A handwheel turns this shaft, which drives the worm wheel of a small rotary table, 36 turns to one.

Distances run along the shaft from its nearest point to the wheel's axis, towards the hand:
- Wheel: module 1, 36 teeth, 20 degree pressure angle, 8 mm wide, no throat, hard; its axis is 25 mm away.
- Steel sleeve: 12 mm bore from 16 to 63. Its end face at 16 takes thrust from the shaft. An oil slot 2 mm wide and 0.5 mm deep runs across that face, and the bore has a 0.5 mm chamfer there.
- Handwheel: 8 mm bore from 63.5 to 88, free to slide along while end float is set; driven by an M5 set screw at 81. A bronze ring pressed on its inner end bears on the sleeve at 63 and takes thrust the other way.
- Self-locking M8 nut, 9.2 mm high, outside it at 88.
- Thrust up to 444 N; hand torque about 0.6 N m.
- The load must not turn the shaft.
- Oil arrives at the sleeve's inner end and must reach the whole journal.
- 1,500 a year.

At 25 mm centres the 36 mm wheel leaves a worm of 14 mm pitch diameter. A single start then climbs at 4.1 degrees, too shallow for the load to drive it.

The teeth touch at a point against a hard wheel, so the thread needs a hard skin over a tough core: 16MnCr5, turned, threaded, case-hardened, and ground on the journal.

The thread is 18 mm long and ends in a 5 mm groove, 11 mm in diameter, where the tool runs out. The 16 mm collar after it bears on the sleeve at 16. An undercut there gives the grinding wheel room to run out. It starts right at the collar's face, because a groove that met the journal only at 16.45 would leave a 0.45 mm land and a sharp corner against the collar, where the wheel can't reach. It runs from 16 to 18, 11.5 mm in diameter, with 0.4 mm radii in its corners, which clear the sleeve's chamfer. Both grooves have round corners, because sharp ones can crack in the quench. The corner at 62.5, where the journal steps down to the 8 mm end, has a 0.5 mm radius for the same reason; it ends at 63, clear of the handwheel at 63.5.

The journal is 11.98 mm, with a flat 0.2 mm deep along it that carries oil. The 8 mm end has a flat 8 mm long for the set screw, so the screw holds wherever the end float puts the wheel.

CAD program (CadQuery, mm):

```python
"""Worm shaft."""

from math import pi, radians, tan
import cadquery as cq

PLAY = 0.04
CLOSE = 0.02
MODULE = 1
WORM_PD = 14
FLANK = 20
LEAD = pi * MODULE
WORM_OD, WORM_ROOT, WORM_HALF = WORM_PD + 2 * MODULE, WORM_PD - 2.5 * MODULE, 9
WORM_GAP = LEAD / 2 - 2.5 * MODULE * tan(radians(FLANK))
SLEEVE_FROM = 16
JOURNAL_D = 12
STUB_D = 8
OIL_FLAT = 0.2
RUN_OUT_D, RUN_OUT_L, GROOVE_ROUND = 11, 5, 1  # round-cornered, for the quench
UNDERCUT_D, UNDERCUT_L, UNDERCUT_ROUND, STUB_ROUND = 11.5, 2, 0.4, 0.5  # so are the undercut and the step at the journal's end
COLLAR_BLANK = SLEEVE_FROM + UNDERCUT_ROUND  # the undercut faces the collar back to SLEEVE_FROM and leaves its corner round
SLEEVE_TO = 63
SHOULDER = SLEEVE_TO - 0.5
RIM_TO = 98
NUT_SEAT = 88
FLAT_AT = 81
FLAT_L = 8
FLAT_R = 3.2
WORM = [(0, -WORM_HALF), (WORM_OD, -WORM_HALF, 1), (WORM_OD, COLLAR_BLANK), (JOURNAL_D - CLOSE, COLLAR_BLANK), (JOURNAL_D - CLOSE, SHOULDER, 0.3),
        (STUB_D - PLAY, SHOULDER), (STUB_D - PLAY, NUT_SEAT - 2), (STUB_D, NUT_SEAT - 2), (STUB_D, RIM_TO, 0.8), (0, RIM_TO)]


def corners(rows):
    """The points of a turned outline, with its chamfers."""
    points = []
    for before, (d, z, *size), after in zip(rows[-1:] + rows, rows, rows[1:] + rows[:1]):
        here = cq.Vector(d / 2, z)
        points += [here + (cq.Vector(o[0] / 2, o[1]) - here).normalized() * size[0] for o in (before, after)] if size else [here]
    return [(p.x, p.y) for p in points]


def turned(rows):
    return cq.Workplane("XZ").polyline(corners(rows)).close().revolve(360, (0, 0, 0), (0, 1, 0))


root, over = WORM_ROOT / 2, WORM_OD / 2 + 0.2
wide = WORM_GAP / 2 + (over - root) * tan(radians(FLANK))
turn = (
    cq.Workplane("XZ")
    .polyline([(root, -WORM_GAP / 2), (over, -wide), (over, wide), (root, WORM_GAP / 2)])
    .close()
    .sweep(cq.Wire.makeHelix(LEAD, LEAD, root), isFrenet=True)
)

run_out = (
    cq.Workplane("XZ")
    .sketch()
    .push([((RUN_OUT_D + WORM_OD) / 2, WORM_HALF + RUN_OUT_L / 2)])
    .rect(WORM_OD, RUN_OUT_L)
    .reset()
    .vertices()
    .fillet(GROOVE_ROUND)
    .finalize()
    .revolve(360, (0, 0, 0), (0, 1, 0))
)
undercut = (
    cq.Workplane("XZ")
    .sketch()
    .push([((UNDERCUT_D + WORM_OD) / 2, SLEEVE_FROM + UNDERCUT_L / 2)])
    .rect(WORM_OD, UNDERCUT_L)
    .reset()
    .vertices()
    .fillet(UNDERCUT_ROUND)
    .finalize()
    .revolve(360, (0, 0, 0), (0, 1, 0))
)

# The corner where the journal steps down to the handwheel's end
reach = STUB_D / 2 + STUB_ROUND
step = cq.selectors.BoxSelector(
    (-reach, -reach, SHOULDER - STUB_ROUND), (reach, reach, SHOULDER + STUB_ROUND), boundingbox=True
)

shaft = turned(WORM).edges(step).fillet(STUB_ROUND).cut(run_out).cut(undercut)
for k in range(-4, 4):
    shaft = shaft.cut(turn.translate((0, 0, k * LEAD)))

flat = cq.Workplane(origin=(-FLAT_R - STUB_D / 2, 0, FLAT_AT)).box(STUB_D, STUB_D, FLAT_L)
oil_flat = cq.Workplane(
    origin=(OIL_FLAT - JOURNAL_D / 2 - STUB_D / 2, 0, SLEEVE_FROM + UNDERCUT_L / 2)
).box(STUB_D, STUB_D, SHOULDER, centered=(True, True, False))

result = shaft.cut(flat).cut(oil_flat)
```
